Design the top closure of a pool robot; it also aims the pump's jet upward and slightly aft, which presses the robot to the wall.

Datum: floor, mid-width, midway between axles; y aft, mm.

- Seat: ledge at z = 242.3 + 0.04y, in an opening 235 wide from y −149 to 163. The rim is cut away for the latch, within x ±77.5 ahead of y −143, and for the hinge, within x ±63.5 back to y 169.4.
- Hinge: 3 mm pins at y 165, z 255.6, outside an 8 mm knuckle spanning x ±50. Its stop acts 6 mm from the axis at 100° open.
- Latch: 150 wide, on 3 mm pins at y −151.5, z 233, |x| 57 to 75; a spring sits at |x| 65.8.
- Debris basket: mouth top z 232, outside x ±102, y −116 to 42, sides bowed out 4, wall 2.
- Pump tube: top z 243, centre y 86, bore 64.

Someone may push the open free edge with 16 N. Sun and chlorinated water. Stay below z 310. We need 30,000 a year.

The 16 N push decides the rear edge. Its lever is about 316 mm and the stop's only 6 mm, so the stop sees 16 × 316 / 6 = 840 N. Hinge ears 8 mm across turn on the pins, and a bar with twelve short ribs spreads the stop's load into the lid.

ASA suits the sun. Injection moulding makes plate, nozzle and ears in one piece, with side pins for the hinge and latch holes. The plate is 2.5 mm thick.

The lid rests only on the ledge. A tapered rib enters the basket's mouth with about 0.1 mm of clearance at its top edge and 1.0 mm at the rib's tip, so at nominal size it closes the basket without becoming a second seat. Mouldings 200 mm wide can scatter by 0.2 mm a side, though, and the rib tapers by 0.25 mm per mm: one 0.2 mm too large would hold the lid (0.2 − 0.1) / 0.25 = 0.4 mm off the ledge until the basket's wall gives. The rib's groove in the mould must therefore be cut 0.3 mm small a side at first, and opened to fit once moulded baskets have been measured.

The nozzle's collar ends 1.5 mm above the pump tube. Its mouth is 58 mm wide and slopes from z 283 in front to 256.5 behind. The bore finishes in a 1.8 mm upright land, which avoids a feather edge at the rear. Two lugs a side carry the latch pin with the spring between them.

CAD program (build123d, mm):

```python
"""Lid."""

import math
from build123d import *

UP = (0, 0, 1)
DOWN = (0, 0, -1)
LEFT = (1, 0, 0)
SIDES = (1, -1)  # left, right
WALL = 2.5
DRAFT = 0.6
COVE, ROOT = 1.3, 0.7  # radii of inside corners: between walls, and at the roots of ribs and bosses
PIN, PIN_RUN = 3, 3.25  # knurled pins: the hole that grips the knurl has the pin's size
TOP = 247.3
FALL = 2.3
LID_ROW, LID_PROUD, LEDGE = (116, -147.5, 161.5, 26), 1, -5
HINGE_Y = 165
HINGE_HALF = 63
KNUCKLE_HALF = 50
KNUCKLE_R = 4
HINGE_LIFT = 0.7
HEEL_RIBS = (12, 32, 45, 51, 56.5, 62)
LATCH_Y = -151.5
LATCH_Z = 233
LATCH_HALF = 75
LID_NOSE = -151
LATCH_LUGS, LATCH_PIN_L = ((57.5, 4.5), (69.7, 2.5)), 18  # x, thickness: a spring lies between the two, and the outer one locates the latch by its cheek
SPRING_X = 65.8
PUMP_Y, NOZZLE_D = 86, 74
NOZZLE_TOE = 3.5
NOZZLE_LIP, NOZZLE_HEEL, NOZZLE_W = (68.5, 283), (115.5, 256.5), 58  # the mouth's two ends (y, z), its width
NOZZLE_LAND = 1.8  # the bore ends in an upright land, so that the heel has no feather edge
BASKET_TOP = 232
BASKET_WALL = 2
BASKET_RIM_ROW = (102, -116, 42, 12)
BASKET_Y, BASKET_BOW = -37, 4
GUIDE_TOP = 243


def tan(degrees):
    return math.tan(math.radians(degrees))


def polar(radius, degrees):
    return radius * math.cos(math.radians(degrees)), radius * math.sin(math.radians(degrees))


def top_z(y, above=0):
    """Height of the sloping top at y."""
    return TOP + above + y * tan(FALL)


HINGE_Z = top_z(HINGE_Y, LID_PROUD + HINGE_LIFT)


def at_z(z):
    return Plane.XY.offset(z)


def at_x(x):
    return Plane.YZ.offset(x)


def sloped(above):
    return Plane((0, 0, TOP + above), LEFT, (0, -tan(FALL), 1))


def outline(plane, *corners):
    """A polygon; a corner (u, v, r) is rounded."""
    face = Face(Wire.make_polygon([c[:2] for c in corners]))
    for u, v, *radius in corners:
        if radius and radius[0]:
            face = face.fillet_2d(radius[0], [face.vertices().sort_by_distance((u, v))[0]])
    return plane * face


def oblong(plane, u0, u1, v0, v1, r=0):
    (u0, u1), (v0, v1) = sorted((u0, u1)), sorted((v0, v1))
    return outline(plane, (u0, v0, r), (u1, v0, r), (u1, v1, r), (u0, v1, r))


def centred(plane, u, v, length, width, r=0):
    return oblong(plane, u - length / 2, u + length / 2, v - width / 2, v + width / 2, r)


def plan(plane, row, inset=0):
    half, front, rear, r = row
    return oblong(plane, inset - half, half - inset, front + inset, rear - inset, max(r - inset, 1))


def basket_rim(plane, inset=0):
    """The plan of the basket's rim: its four sides are bowed outward."""
    half, front, rear, r = BASKET_RIM_ROW
    a, b = half - inset, (rear - front) / 2 - inset
    corners, crowns = [(a, -b), (a, b), (-a, b), (-a, -b)], [(a + BASKET_BOW, 0), (0, b + BASKET_BOW), (-a - BASKET_BOW, 0), (0, -b - BASKET_BOW)]
    face = Face(Wire([Edge.make_three_point_arc(corners[k], crowns[k], corners[(k + 1) % 4]) for k in range(4)]))
    return plane * Pos(0, BASKET_Y) * face.fillet_2d(r - inset, face.vertices())


def disc(plane, u, v, d):
    return plane * Pos(u, v) * Face(Wire.make_circle(d / 2))


def discs(plane, places, d):
    return [disc(plane, u, v, d) for u, v in places]


def pad(sketch, way, depth, draft=DRAFT, mode=Mode.ADD):
    """Extrudes a sketch, narrowing by the draft."""
    return extrude(sketch, depth, dir=way, taper=draft, mode=mode)


def pocket(sketch, way, depth, draft=DRAFT):
    return pad(sketch, way, depth, draft, Mode.SUBTRACT)


def hole(sketch, way, depth):
    return pocket(sketch, way, depth, 0)


def web(sketch, across, thickness, way):
    """Extrudes a sketch across the mould's pull; both ends have draft, so that it narrows along way."""
    across, way = Vector(across), Vector(way)
    root = Vector(sketch.vertices().sort_by(Axis((0, 0, 0), way))[0]) - way * 0.1
    body = Solid.extrude(sketch, across * thickness)
    for origin, inward in ((root, across), (root + across * thickness, -across)):
        body = body.split(Plane(origin, z_dir=inward - way * tan(DRAFT)), Keep.TOP)
    add(body)


def blend(*sections, mode=Mode.ADD):
    return loft(list(sections), ruled=True, mode=mode)


def round_roots(piece, radius=ROOT):
    """Rounds the corners in which the last feature meets the piece."""
    fillet(piece.edges(Select.NEW), radius)


def round_end(body, way, radius=COVE):
    """Rounds the edges of the face that lies furthest along way."""
    fillet(body.faces().sort_by(Axis((0, 0, 0), way))[-1].edges(), radius)


def mouth_outline(inset=0, lift=0):
    (y0, z0), (y1, z1) = NOZZLE_LIP, NOZZLE_HEEL
    plane = Plane((0, (y0 + y1) / 2, (z0 + z1) / 2 + lift), LEFT, (0, z0 - z1, y1 - y0))
    return squircle(plane, NOZZLE_W / 2 - inset, math.hypot(y1 - y0, z1 - z0) / 2 - inset, 2.6)


def squircle(plane, a, b, power):
    """An ellipse, fuller as the power rises above 2."""
    points = [[size * math.copysign(abs(c) ** (2 / power), c) for size, c in zip((a, b), polar(1, k * 22.5))] for k in range(16)]
    return plane * Face(Wire(Edge.make_spline([Vector(*p) for p in points], periodic=True, parameters=list(range(17)))))


def nozzle_foot(plane, inset=0, toe=0):
    return squircle(Plane(plane.from_local_coords((0, PUMP_Y - toe / 2)), LEFT, plane.z_dir), NOZZLE_D / 2 - inset, NOZZLE_D / 2 + 1 + toe / 2 - inset, 2)


def lid_rooms():
    """The hollows under the lid. The wall between them shuts the well behind the latch"""
    half, front, rear, r = LID_ROW
    side = [(78.8, -137.2, 1.8), (78.8, front + 2, 1.8), (half - 2, front + 2, r - 2), (half - 2, rear - 2, r - 2), (HINGE_HALF + 8, rear - 2, 8), (HINGE_HALF + 1, 157.2, 8)]
    return [outline(sloped(LEDGE), *side, *[(-x, *rest) for x, *rest in side[::-1]]), oblong(sloped(LEDGE), -77.2, 77.2, front + 2, -138.8, 1.8)]


def nozzle_bore(into_wall=0, lift=0.05):
    """From the pump tube's top to the mouth."""
    return [nozzle_foot(at_z(GUIDE_TOP), 3.2 - into_wall), nozzle_foot(sloped(-0.8), 3.3 - into_wall), mouth_outline(1.8 - into_wall, -NOZZLE_LAND), mouth_outline(2 - into_wall, lift)]


under = LID_PROUD - WALL
with BuildPart() as lid:
    pad(plan(sloped(LEDGE), LID_ROW), sloped(0).z_dir, LID_PROUD - LEDGE, 4)
    fillet(lid.faces().sort_by(Axis((0, 0, 0), sloped(0).z_dir))[-1].edges(), 1.5)
    pad(oblong(sloped(LEDGE), -HINGE_HALF - 0.5, HINGE_HALF + 0.5, 156, LID_ROW[2] - 0.05), sloped(0).z_dir, LID_PROUD - LEDGE, 0)  # heel that meets the stop
    underside, down, bar = sloped(under), -sloped(0).z_dir, at_z(245)
    for sketch in lid_rooms():
        with BuildPart(mode=Mode.SUBTRACT) as room:
            pad(sketch, -down, under - LEDGE, 4)
            round_end(room, -down)
    hole(oblong(sloped(LEDGE - 1), -KNUCKLE_HALF - 0.4, KNUCKLE_HALF + 0.4, HINGE_Y - KNUCKLE_R - 0.1, HINGE_Y), sloped(0).z_dir, 8)  # clears the leaf's knuckle
    pad(oblong(bar, -HINGE_HALF, HINGE_HALF, 146, 147.8), UP, 8, -DRAFT)  # a bar along the hinge spreads the stop's load
    round_roots(lid)
    pad([centred(bar, s * x, 152.2, 1.6, 10.4) for s in SIDES for x in HEEL_RIBS], UP, 8, -DRAFT)
    pad(oblong(underside, -LATCH_HALF - 1, LATCH_HALF + 1, LID_NOSE, -143, 1), sloped(0).z_dir, WALL, 0)  # nose over the latch
    blend(nozzle_foot(at_z(GUIDE_TOP + 1.5), 0.9), nozzle_foot(sloped(-1), 0.6), nozzle_foot(sloped(0.6), -1.6, NOZZLE_TOE), nozzle_foot(sloped(2.2), 0.5, NOZZLE_TOE), mouth_outline())  # collar just above the pump tube, and nozzle
    fillet([e for e in lid.edges(Select.NEW) if underside.to_local_coords(e @ 0).Z < 0.1], ROOT)
    blend(*nozzle_bore(), mode=Mode.SUBTRACT)
    pad([oblong(sloped(under + 0.2), x - 0.7, x + 0.7, -138, -133.5) for x in (-14, -7, 0, 7, 14)], down, under - LEDGE - 0.6, 3)  # gussets
    with BuildPart():  # a tapered rib plugs the basket's mouth, so the lid has one seat: the rim's ledge
        blend(basket_rim(at_z(BASKET_TOP - 4), BASKET_WALL + 1.1), basket_rim(at_z(BASKET_TOP + 1), BASKET_WALL - 0.15), basket_rim(sloped(under + 0.5), BASKET_WALL - 0.35))
        blend(basket_rim(at_z(BASKET_TOP - 4), BASKET_WALL + 2.1), basket_rim(sloped(under + 0.5), BASKET_WALL + 2.35), mode=Mode.SUBTRACT)
    round_roots(lid)
    for s in SIDES:
        with BuildPart():  # hinge ear
            pad(disc(at_x(s * (KNUCKLE_HALF + 0.4)), HINGE_Y, HINGE_Z, 2 * KNUCKLE_R), (s, 0, 0), HINGE_HALF - KNUCKLE_HALF - 0.4, 0)
            pad(outline(at_x(s * (KNUCKLE_HALF + 0.4)), *[(HINGE_Y + u, HINGE_Z + v) for u, v in ((-8, -1.2), (-2.2, 3.3), (1.9, -3.5), (-3.7, -6.4), (-4.5, -6.4), (-4.5, -2.5), (-8, -2.5))]), (s, 0, 0), HINGE_HALF - KNUCKLE_HALF - 0.4, 0)
        hole(disc(at_x(s * KNUCKLE_HALF), HINGE_Y, HINGE_Z, PIN_RUN), (s, 0, 0), HINGE_HALF - KNUCKLE_HALF)
        for x, thickness in LATCH_LUGS:
            web(outline(at_x(s * x), (LATCH_Y - 3.2, LATCH_Z - 3.5, 3), (LATCH_Y + 3.5, LATCH_Z - 3.5, 3), (LATCH_Y + 4.8, 241), (LID_NOSE + 1, 241), (LID_NOSE - 0.05, 240), (LID_NOSE - 0.4, LATCH_Z + 4.5), (LATCH_Y - 3.3, LATCH_Z + 1)), (s, 0, 0), thickness, DOWN)
        hole(disc(at_x(s * (LATCH_HALF - LATCH_PIN_L)), LATCH_Y, LATCH_Z, PIN), (s, 0, 0), LATCH_PIN_L)
        pad(centred(at_z(241), s * SPRING_X, LATCH_Y + 4.35, 10, 2.3), DOWN, 4.5)  # seat of the spring's leg
    hole(discs(at_z(235), [(0, -92), (0, 138), (-81, -128), (81, -128)], 3), UP, 25)  # air vents

result = lid.part
```
